Once a month a small gear motor winds on a chiller's filter web. This is the gear on the motor's shaft.
- Mating gear: acetal, 40 teeth, module 1.5, 20 degree involute, 6 mm wide. It must turn at 3/4 of the motor's speed, at a centre distance of 52.5 mm.
- The mating gear sits in a cassette that pulls away from the motor and is pushed back blind, so its position scatters by a few tenths.
- Shaft: 6 mm, with a flat 2.5 mm from the axis. Measured from the motor's face, the flat runs from 9 to 21 mm and the shaft ends at 21 mm. The mating teeth lie between 12 and 18 mm.
- The teeth turn in a 9 mm wide slot in a steel wall, from 10.5 to 19.5 mm.
- Rated torque 0.7 N m. Runs dry, in dusty air, a few turns a month.
- No separate fastener. 2,000 a year.

The ratio gives 30 teeth, and (30 + 40) x 1.5 / 2 makes the 52.5 mm centre distance. I mould it in PA6, which runs dry against acetal and needs no cutting.

At rated torque the tooth force is 0.7 N m / 22.5 mm = 31 N. Over a 6 mm face at module 1.5, with a form factor near 0.36, that bends the teeth at about 10 MPa, which nylon carries easily. The teeth are thinned by 0.12 mm a flank, so the pair still meshes when the cassette sits a little deep.

Behind the teeth a 2.5 mm web joins rim and hub, so no section is thick enough to shrink out of round. The hub runs on to 9 mm in all and uses the whole end of the shaft, from 12 to 21 mm.

The bore is 5.8 mm with its flat at 2.4 mm, so it presses on the shaft and needs no screw. Should it creep, the walls of the slot stop the rim before the gears part.

The part in FreeCAD (millimetres):

```python
"""Pinion. z = 0 is the end of the teeth nearest the motor, 12 mm from the motor's face; z points towards the motor."""

import math

import FreeCAD as App
import Part
from FreeCAD import Vector

SIDES = (-1, 1)
MODULE = 1.5
PINION_TEETH = 30
GEAR_W = 6


def teeth(count):
    """Involute teeth at 20 degrees, the first on +x, with a rim and a web at z = 0."""
    pitch = MODULE * count / 2
    pressure = math.radians(20)
    base, root, tip = pitch * math.cos(pressure), pitch - 1.25 * MODULE, pitch + MODULE

    def flank(r):
        angle = math.acos(base / r)
        return 90 / count - math.degrees(0.12 / pitch) + math.degrees(math.tan(pressure) - pressure - math.tan(angle) + angle)

    def point(r, angle):
        angle = math.radians(angle)
        return Vector(r * math.cos(angle), r * math.sin(angle), -GEAR_W)

    start = max(base, root)
    radii = [start + (tip - start) * k / 3 for k in range(4)]
    edges = []
    for k in range(count):
        turn = 360 * k / count
        a, b = ([point(r, turn + s * flank(r)) for r in radii] for s in SIDES)
        feet = [point(root - 0.01, turn + t) for t in (-flank(start), flank(start), 360 / count - flank(start))]
        rising, falling = Part.BSplineCurve(), Part.BSplineCurve()
        rising.interpolate(a)
        falling.interpolate(b[::-1])
        edges += [
            Part.LineSegment(feet[0], a[0]).toShape(),
            rising.toShape(),
            Part.LineSegment(a[-1], b[-1]).toShape(),
            falling.toShape(),
            Part.LineSegment(b[0], feet[1]).toShape(),
            Part.LineSegment(feet[1], feet[2]).toShape(),
        ]
    wheel = Part.Face(Part.Wire(edges)).extrude(Vector(0, 0, GEAR_W))
    return wheel.cut(Part.makeCone(root - 2.5, root - 2.7, GEAR_W - 2.5, Vector(0, 0, -GEAR_W)))


pinion = teeth(PINION_TEETH)
hub = Part.makeCone(5.3, 5.5, 6.5, Vector(0, 0, -9))
pinion = pinion.fuse(hub).removeSplitter()

# for the motor's 6 mm D shaft
bore = Part.makeCylinder(2.9, 9, Vector(0, 0, -9))
bore = bore.cut(Part.makeBox(6, 4, 9, Vector(-3, -6.4, -9)))

result = pinion.cut(bore)
Part.show(result)
```
